Two cross tubes hold the tracks of a cleaning robot together. Design the end piece that joins a tube to a track's inner plate; there are four in a machine and 600 a year.

Datum: the plate's face toward the tube.
- Plate: 5 mm thick, with a 16 mm reamed hole on the tube's axis and a 4.1 mm hole 13 mm above it.
- An M10 bolt comes through the 16 mm hole and reaches 16 mm past the datum.
- Tube: 35 mm outside, 29 mm inside, starting 10 mm from the datum. A 6.2 mm hole crosses it vertically, 44 mm from the datum.
- The tube also has cross holes for the deck's knobs, which must come out level each time a track is refitted.
- In a turn the tracks push against each other, which bends each joint with up to 90 N m.
- The joint stands outdoors in water.

This joint has to locate the tube, clock it and carry 90 N m. A turned piece of 6061 does all three.

Its 10 mm head is 35 mm across, flush with the tube. Tipping over the edge of its face, 17 mm from the axis inside the chamfer, 90 N m asks the bolt for 90 / 0.017 = 5.3 kN, which an M10 gives. The thread is 28 mm deep, so the bolt can't bottom.

A pilot of 15.95 mm, 4 mm long, centres the piece in the plate without passing through it. A reamed 3.97 mm hole, 13 mm off the axis, holds a pressed dowel that enters the plate's small hole. The tube therefore returns to the same angle each time.

The 28.7 mm spigot fills 44 mm of the tube with 0.3 mm of play for adhesive. A reamed 6 mm cross hole takes a spring pin through tube and spigot. It is reamed in the same jig as the dowel hole, because the angle between them sets the tube's angle.

CAD program (build123d, mm):

```python
"""Rod plug."""

from collections import defaultdict, namedtuple
from functools import cache
from build123d import *

PITCH = {3: 0.5, 4: 0.7, 5: 0.8, 6: 1, 8: 1.25, 10: 1.5}
G12 = 20.955
G12_CORE = 19
EDGE = 0.5  # lead-in chamfer
ROD_D = 35
ROD_WALL = 3
PLUG_HEAD, PLUG_L, PLUG_PIN = 10, 54, 44
PLUG_PILOT, PLUG_PILOT_L, PLUG_DOWEL_R, PLUG_DOWEL_L = 16, 4, 13, 10  # pilot and dowel centre and clock a rod in the inner plate
UP = (0, 0, 1)
ON_BASE = (Align.CENTER, Align.CENTER, Align.MIN)
Bore = namedtuple("Bore", "at along d depth tap tap_depth pitch sink ream", defaults=(0, 0, 0, 0, False))
Turned = namedtuple("Turned", "outer inner holes", defaults=((), ()))


def tapped(at, along, size, depth, pitch=0, through=False):
    pitch = pitch or PITCH[size]
    core = G12_CORE if size == G12 else round(size - pitch + 0.01, 1)
    return Bore(at, along, core, depth if through else depth + 3 * pitch, size, depth, pitch)


def reamed(at, along, d, depth):
    return Bore(at, along, d, depth, ream=True)


def cut_holes(holes):
    """Like holes are cut as one pattern."""
    patterns = defaultdict(list)
    for h in holes:
        patterns[h._replace(at=None, along=None)].append(Plane(h.at, z_dir=h.along).location)
    for h, spots in patterns.items():
        with Locations(*spots):
            if h.depth > h.tap_depth:
                Cylinder(h.d / 2, h.depth, align=ON_BASE, mode=Mode.SUBTRACT)
            if h.tap:
                Cylinder(h.tap / 2, h.tap_depth, align=ON_BASE, mode=Mode.SUBTRACT)
            if h.sink:
                Cone(h.sink / 2, h.d / 2, (h.sink - h.d) / 2, align=ON_BASE, mode=Mode.SUBTRACT)


def stepped(z, *steps, inside=False):
    """(r, z) along steps of (diameter, length), with every free corner chamfered."""
    way, line = -1 if inside else 1, []
    for k, (d, length) in enumerate(steps):
        r = d / 2
        first = k == 0 or way * (d - steps[k - 1][0]) > 2 * EDGE
        last = k == len(steps) - 1 or way * (d - steps[k + 1][0]) > 2 * EDGE
        c = min(EDGE, length / 2.5)
        line += [(r - way * c, z), (r, z + c)] if first else [(r, z)]
        z += length
        line += [(r, z - c), (r - way * c, z)] if last else [(r, z)]
    return line


def spin(outer, inner=(), holes=()):
    inner = inner or [(0, outer[0][1]), (0, outer[-1][1])]
    with BuildSketch(Plane.XZ) as section:
        Polygon(*outer, *reversed(inner), align=None)
    revolve(section.sketch, Axis.Z)
    cut_holes(holes)


ROD_PLUG = Turned(stepped(-PLUG_PILOT_L, (PLUG_PILOT - 0.05, PLUG_PILOT_L), (ROD_D, PLUG_HEAD), (ROD_D - 2 * ROD_WALL - 0.3, PLUG_L - PLUG_HEAD)),
                  holes=[tapped((0, 0, -PLUG_PILOT_L), UP, 10, 28)])
ROD_PLUG_HOLES = [reamed((0, ROD_D / 2 - ROD_WALL, PLUG_PIN), (0, -1, 0), 6, ROD_D - 2 * ROD_WALL),
                  reamed((0, PLUG_DOWEL_R, 0), UP, 3.97, PLUG_DOWEL_L - PLUG_PILOT_L + 1)]


@cache
def make_rod_plug():
    with BuildPart() as plug:
        spin(*ROD_PLUG)
        cut_holes(ROD_PLUG_HOLES)
    return plug.part


result = make_rod_plug()
```
